Please design the piece that joins a robot arm's foot to the top of a cart.

Datum: centre of the foot, x to its socket side.
- Foot: 162 mm across, flat underneath. Four 9 mm holes for M8 screws on a 144 mm circle, at 45° to x. The screws reach 9.5 mm below the foot.
- Two 6 mm dowels locate the foot, on the same circle at 90° and 270°. They are pressed into your part and stand 6 mm proud.
- Cart: two rows of five M8 threads, 42 mm apart along y, rows at x = ±96 mm. A row may lie 5 mm off in x. Their screws go in from above, beside the foot. The foot's socket stands over the middle thread on its side, out to x = 96 mm and from 15 mm up, so that screw goes in before the foot.
- Clear area on the cart: 250 × 250 mm.

The arm can tilt the foot with 305 N m: 176 N m from its shoulder joint, and a sideways push of 355 N at that joint, 365 mm above the foot. Indoor use, wiped clean. We need 400 a year.

The part has to spread a 305 N m tilt into the cart, hold threads for the foot and forgive a cart row that is 5 mm off. A flat plate does all three.

- **Material and process:** 6061-T6, laser-cut, then tapped, reamed and anodised. The contour needs no machining.
- **Thickness, 10 mm:** the M8 screws reach 9.5 mm down, so they use nearly all of the thread and don't touch the cart. If only the two far screws hold, each sees 305 / (2 × 0.132) = 1160 N, which is light for M8.
- **Slots, 20 × 9 mm, lengthwise in x:** an M8 screw can shift 6 mm either way. With a row 5 mm inward, the 13 mm screw head still clears the foot.
- **Outline, 225 mm square:** this leaves 6.5 mm of metal outside the slots and stays within the clear area. Corners have a 12 mm radius.
- **Dowel holes:** reamed to 5.98 mm, so that the pins press in.

The model, in CadQuery:

```python
"""Mounting plate. z = 0 is its underside, on the cart; the foot stands on its top, at z = 10."""

import cadquery as cq

TIGHT = 0.02
PLATE, PLATE_THICK, PLATE_CORNER = 225, 10, 12
PLATE_SLOT, PLATE_SLOT_X, PLATE_SLOT_PITCH, PLATE_SLOTS = (20, 9), 96, 42, 5
FOOT_BOLTS = 72
PIN = 6
PIN_TIGHT = PIN - TIGHT

plate = (
    cq.Workplane("XY")
    .box(PLATE, PLATE, PLATE_THICK, centered=(True, True, False))
    .edges("|Z")
    .fillet(PLATE_CORNER)
    .faces(">Z")
    .workplane()
    .rarray(2 * PLATE_SLOT_X, PLATE_SLOT_PITCH, 2, PLATE_SLOTS)
    .slot2D(*PLATE_SLOT)
    .cutThruAll()
    .faces(">Z")
    .workplane()
    .polarArray(FOOT_BOLTS, 45, 360, 4)
    .hole(8)
    .faces(">Z")
    .workplane()
    .polarArray(FOOT_BOLTS, 90, 360, 2)
    .hole(PIN_TIGHT)
)

result = plate
```
